A cross-shaft in a pump head is turned by hand through 180° to clamp the tube. Design its lever; distances are from the shaft's axis.

The shaft is 11 mm across and is drilled crossways. A 4.00 mm bore runs from one side to the axis, ends in a cone 0.3 mm deep, and continues as an M3 thread to the far side. Nothing may stick out there. At both ends of its swing the lever lies in a channel 4.4 mm wide, whose floor is 2 mm below the axis and which ends 39 mm out. Beyond that there is free room to 55 mm. Fingers push near 45 mm, normally with up to 30 N, but it must survive 50 N. It gets wet. We need 2,000 a year.

The channel allows only a thin shank, so strength picks the material. At 50 N the shank sees 50 x (45 - 5.5) = 1,975 N mm where it leaves the shaft. At 3.95 mm across that is 326 MPa. Aged 17-4PH yields near 1,000 MPa and does not rust.

The lever is turned from bar in short lengths close to the collet, because so thin a shank would bend away from the tool.

Its M3 foot is 5.2 mm long, inside the shaft's 5.5 mm radius. Tightening it pulls a small cone onto the shaft's own, and the close-fitting shank in the 4 mm bore takes the bending. A neck 2.3 mm across gives the thread a clean run-out. Thread lock on the foot and shank keeps the lever from working loose.

From 39 mm the lever widens to 6 mm, outside the channel, then tapers to 4.5 at its 50 mm end, so fingertips can hook it.

CAD program (CadQuery, mm):

```python
"""Lever."""

import cadquery as cq

LEVER_D, LEVER_L, TIP = 4, 50, (40, 6, 4.5)  # the tip: the middle of its flare, and its two diameters
LEVER_M, LEVER_FOOT, LEVER_CONE, LEVER_NECK = 3, 5.2, 0.3, (2.3, 1)  # its M3 foot draws it onto a cone in the camshaft


def turned(profile):
    """A round piece from its (radius, z) corners."""
    return cq.Workplane("XZ").polyline(profile).close().revolve(360, (0, 0), (0, 1))


LEVER_R = LEVER_D / 2 - 0.025
LEVER_PROFILE = [(LEVER_M / 2 - 0.4, -LEVER_FOOT), (LEVER_M / 2, 0.4 - LEVER_FOOT), (LEVER_M / 2, -LEVER_CONE), (LEVER_R, 0), (LEVER_R, TIP[0] - 1),
                 (TIP[1] / 2, TIP[0] + 1), (TIP[2] / 2, LEVER_L - 0.4), (TIP[2] / 2 - 0.4, LEVER_L)]


def ring(bore, outside, height):
    return cq.Workplane("XY").circle(outside / 2).circle(bore / 2).extrude(height)


lever = turned([(0, -LEVER_FOOT), *LEVER_PROFILE, (0, LEVER_L)])
lever = lever.cut(ring(LEVER_NECK[0], LEVER_D, LEVER_NECK[1]).translate((0, 0, -LEVER_CONE - LEVER_NECK[1])))  # thread relief

result = lever
```
